- Carries the turn of the fingers through the wall of a wooden box to a winding arbor.
- Datum: the face of a nut on the arbor, against which the stem stops. From it 5.1 mm of M3 thread stands out.
- A fixed eyelet with a 5.4 mm bore surrounds the stem from 28 to 35 mm.
- The finger piece is a flat brass plate, 1.5 mm thick and 26 wide. Its straight lower edge must sit 38.5 mm from the datum, across the axis.
- Winding is clockwise, seen from outside. Worst torque 600 N mm, from a hand that goes on when the spring is full.
- It is handled and seen. 60 a year.

Bright 5 mm brass bar already fits the 5.4 mm eyelet with 0.2 mm all round, so its outside needs no turning. It is sawn to 42.5 mm and worked only at the ends. Brass also solders easily to the brass finger plate.

The inner end is tapped M3, 7 mm deep. The arbor's thread enters 5.1 mm, so the stem stops on the nut and not on the end of the thread. Clockwise winding tightens it.

The outer end has a slot 1.55 mm wide and 4 mm deep, whose floor lies at 38.5 mm. The plate seats there and is soldered, and the slot's sides take the torque.

Round the tapped hole the stem is a tube of 5 over 3 mm. At 600 N mm its shear stress is 600 × 2.5 / 53.4 = 28 MPa, which is low for brass.

CAD program (CadQuery, mm):

```python
"""Key stem."""

import cadquery as cq

RUN = 0.05
LEAD_IN = 0.3
WASHER_T = 0.5
RATCHET_NUT_T = 2.4
RIGHT_PLATE_X = 29.5
RIGHT_PLATE_T = 2
OUTER_X = RIGHT_PLATE_X + RIGHT_PLATE_T
KEY_THREAD = 3
RATCHET_X = OUTER_X + 0.1
RATCHET_L = 4
KEY_X, KEY_STEM_D, KEY_END, KEY_TAP = RATCHET_X + RATCHET_L + WASHER_T + RATCHET_NUT_T, 5, 81, 7
KEY_BOW_T = 1.5
KEY_SLOT = 4

KEY_L = KEY_END - KEY_X

stem = (
    cq.Workplane("XY")
    .circle(KEY_STEM_D / 2)
    .extrude(KEY_L)
    .faces("<Z or >Z")
    .edges()
    .chamfer(LEAD_IN)
    .faces("<Z")
    .workplane()
    .hole(KEY_THREAD, KEY_TAP)
    .cut(cq.Workplane("XY", origin=(0, 0, KEY_L)).box(2 * KEY_STEM_D, KEY_BOW_T + RUN, 2 * KEY_SLOT))
)

result = stem
```
